Design the plug that shuts an unused NS 29/32 socket on a laboratory reactor. Heights run from the socket's mouth, which is 29.2 mm across; the socket tapers 1:10 on diameter over 32 mm. A springy retaining collar with a 25.8 mm bore, open by 19.2 mm on one side and pushed on sideways, surrounds the plug from 1.5 to 9 mm above the mouth, and presses down on it 1 mm above the mouth, on a ring between 26 and 28.4 mm in diameter. It pushes with up to 50 N as it is closed. Vacuum adds 67 N inward, and a surge pushes out with 20 N. After vacuum, fingers must be able to break the greased joint loose, which takes up to 1,120 N·mm. Acids, solvents and −50 to 230 °C reach the plug, which may weigh 40 g at most. The yearly need is 4,000.

The plug has to seal by its own surface and resist acids at 230 °C, so it is borosilicate 3.3 with a ground 1:10 cone. Solid, it would weigh about 87 g. I make it hollow with a 2 mm wall, about 30 g, by blowing tube in a split mould and closing it; cone and shoulder are ground afterwards.

The cone runs from 33 mm below the mouth to 1 mm above it and ends in a flat shoulder, which takes the collar's ring. Grinding both in one setting holds that 1 mm. The blend at the waist's root is 0.3 mm, so it ends at 26 mm, where the ring begins. A 0.5 mm blend, like the one under the head, would reach out to 26.4 mm, and the ring's inner edge would ride 0.04 mm up on it. The waist is 25.4 mm, leaving 0.2 mm all round inside the collar.

The head starts at 14 mm, 5 mm above the collar. It is a hexagon 34 mm across flats, so 1,120 N·mm needs 1,120/34 = 33 N from each of two fingers. Its edges are rounded by 1 mm and the plug's lower end by 2.5 mm, which suits blown glass.

CAD program (build123d, mm):

```python
"""Large stopper."""

from build123d import *


class LARGE:
    """Sizes of the large joint and its stopper."""
    mouth, ground = 29.2, 32  # NS 29/32
    lip_d, lip_h, socket_d, tube_d = 36, 7, 32, 34
    shoulder, waist_d, head_z, head_h, head_af = 1, 25.4, 14, 12.5, 34
    glass = 2  # the stopper's wall


TAPER = 1 / 10  # NS ground joints, on the diameter
STEP_R = 0.5
HEAD_R = 1
END_R = 2.5
SHOULDER_R = 0.2  # edge between a stopper's ground cone and its ground shoulder
WAIST_R = 0.3  # blend at the waist's root; it ends where the collar's ring begins


def turned(profile):
    """A solid of revolution: (r, z) is a corner, (r, z, R) a rounded one, (r, z, rm, zm) ends an arc through (rm, zm)."""
    points = [(0, profile[0][1]), *profile, (0, profile[-1][1])]
    with BuildPart() as solid:
        with BuildSketch(Plane.XZ) as section:
            with BuildLine():
                for a, b in zip(points, points[1:] + points[:1]):
                    if len(b) == 4:
                        ThreePointArc(a[:2], b[2:], b[:2])
                    elif a[:2] != b[:2]:
                        Line(a[:2], b[:2])
            make_face()
            for r, z, radius in (p for p in profile if len(p) == 3):
                fillet(section.vertices().sort_by_distance((r, z, 0))[0], radius)
        revolve(axis=Axis.Z)
    return solid.part


def cone_r(j, z):
    return (j.mouth + TAPER * z) / 2


def stopper_form(j, inset=0, stock=0):
    """A stopper's outside, or its hollow if inset by the wall; the origin lies in the socket's mouth."""
    end, top, under = -j.ground - 1 + inset, j.shoulder + stock - inset, j.head_z + inset
    waist, out, blend = j.waist_d / 2 - inset, stock - inset, STEP_R + inset
    shank = turned([(0, end), (cone_r(j, end) + out, end, END_R - inset), (cone_r(j, top) + out, top, STEP_R if out else SHOULDER_R),
                    (waist, top + inset / 2, WAIST_R + inset), (waist, under, blend), (waist + blend + 0.2, under), (waist, under + 1)])
    with BuildPart() as form:
        with BuildSketch(Plane.XY.offset(under)):
            RegularPolygon(j.head_af / 2 - inset, 6, major_radius=False, rotation=30)
        extrude(amount=j.head_h - 2 * inset)
        fillet(form.edges(), STEP_R if inset else HEAD_R)
        add(shank)
    return form.part


j = LARGE

outside, hollow = stopper_form(j), stopper_form(j, j.glass)
with BuildPart() as part:
    add(outside)
    add(hollow, mode=Mode.SUBTRACT)

result = part.part
```
